- Upright bracket at the front of a 57 kg robot's shoulder. It holds one end of a carrying handle.
- Datum: deck top at the robot's middle; x outward, z up.
- It stands on the aluminium deck, to which it may be joined permanently.
- Handle: M8 screw along the robot, at x 217, z 114.
- Battery socket: two 6 mm shoulder screws at x 84 and 136, z 65. They need at least 0.5 mm of play all round.
- Cable guide: two M4 screws at x 76 and 90, z 36, held in this part.
- Room: the monitor moves inside x 67. A sheet cover lies at z 103 between there and x 160; only the handle's support may pass x 160.
- Load: 280 N upward at the handle, one end taking twice its share.
- One design must serve left and right. Outdoors, wet, gripped by hand. 80 a year.

All the interfaces lie across one plane, so a flat laser-cut plate does the whole job. I choose 6 mm 6061, which welds to the deck and gives the M4 screws one and a half diameters of thread.

The body spans x 68 to 160 and stops at z 102, under the cover. From there an ear rises to a 15 mm radius around the handle's hole. At its root the ear is 44 mm deep: 280 N × 57 mm on 6 × 44² / 6 mm³ gives about 8 N/mm². That leaves room for two windows, 16 and 13 mm across, which save a little weight.

The socket's holes are 7.5 mm, so its 6 mm screws can shift 0.75 mm each way. Every hole goes straight through, and both sets are in every plate. Turned round, the same piece therefore fits the other side. Tumbling before welding takes the sharp edges off for the hands.

The part in FreeCAD (millimetres):

```python
"""Front bulkhead. z counts from the ground, so the deck's top, the brief's datum, lies at z = 117."""

import math
import FreeCAD as App
import Part
from FreeCAD import Vector

HULL_X = 160
SKIN = 2
TUB_Z = 111
DECK_T = 6
DECK_Z = TUB_Z + DECK_T
TROUGH_X = 63
BULKHEAD_T = 6
OPENING_X = TROUGH_X + 2 * SKIN
EYE_HOLES = [(76, 153), (90, 153)]
HANDLE_X = 217
HANDLE_Z = 231
EAR_R = 15
EAR_Z0 = 175
EAR_Z1 = 219
EAR_WINDOWS = [((174, 204), 16), ((191, 215), 13)]
PACK_X = -110
SOCKET_Z = 182
SOCKET_HOLES = (-PACK_X - 26, -PACK_X + 26)
FLOAT_HOLE = 7.5
CLEARANCE = {3: 3.4, 4: 4.5, 5: 5.5, 6: 6.6, 8: 9, 10: 11}


def polar(r, angle):
    return r * math.cos(math.radians(angle)), r * math.sin(math.radians(angle))


def on_front(x, z):
    return Vector(x, -BULKHEAD_T / 2, z)


def drill(shape, place, d):
    x, z = place
    tool = Part.makeCylinder(d / 2, BULKHEAD_T + 2, Vector(x, -BULKHEAD_T / 2 - 1, z), Vector(0, 1, 0))
    return shape.cut(tool)


inside = [(OPENING_X + 13, EAR_Z1), (OPENING_X + 1, EAR_Z1 - 12), (OPENING_X + 1, DECK_Z)]
holes = [((x, SOCKET_Z), FLOAT_HOLE) for x in SOCKET_HOLES] + [(place, 4) for place in EYE_HOLES]


def touch(z, side):
    dx, dz = HULL_X - HANDLE_X, z - HANDLE_Z
    u, v = polar(EAR_R, math.degrees(math.atan2(dz, dx) + side * math.acos(EAR_R / math.hypot(dx, dz))))
    return HANDLE_X + u, HANDLE_Z + v


low, high = touch(EAR_Z0, 1), touch(EAR_Z1, -1)
ear = Part.Arc(on_front(*low), on_front(HANDLE_X + EAR_R, HANDLE_Z), on_front(*high)).toShape()
corners = [high, (HULL_X, EAR_Z1), *inside, (HULL_X, DECK_Z), (HULL_X, EAR_Z0), low]
outline = Part.Wire([ear] + Part.makePolygon([on_front(*p) for p in corners]).Edges)
plate = Part.Face(outline).extrude(Vector(0, BULKHEAD_T, 0))

rounded = [e for e in plate.Edges
           if any(e.CenterOfMass.distanceToPoint(Vector(x, 0, z)) < 0.01 for x, z in inside[:2])]
plate = plate.makeFillet(5, rounded)

for place, d in [*EAR_WINDOWS, ((HANDLE_X, HANDLE_Z), CLEARANCE[8]), *holes]:
    plate = drill(plate, place, d)

result = plate
Part.show(result)
```
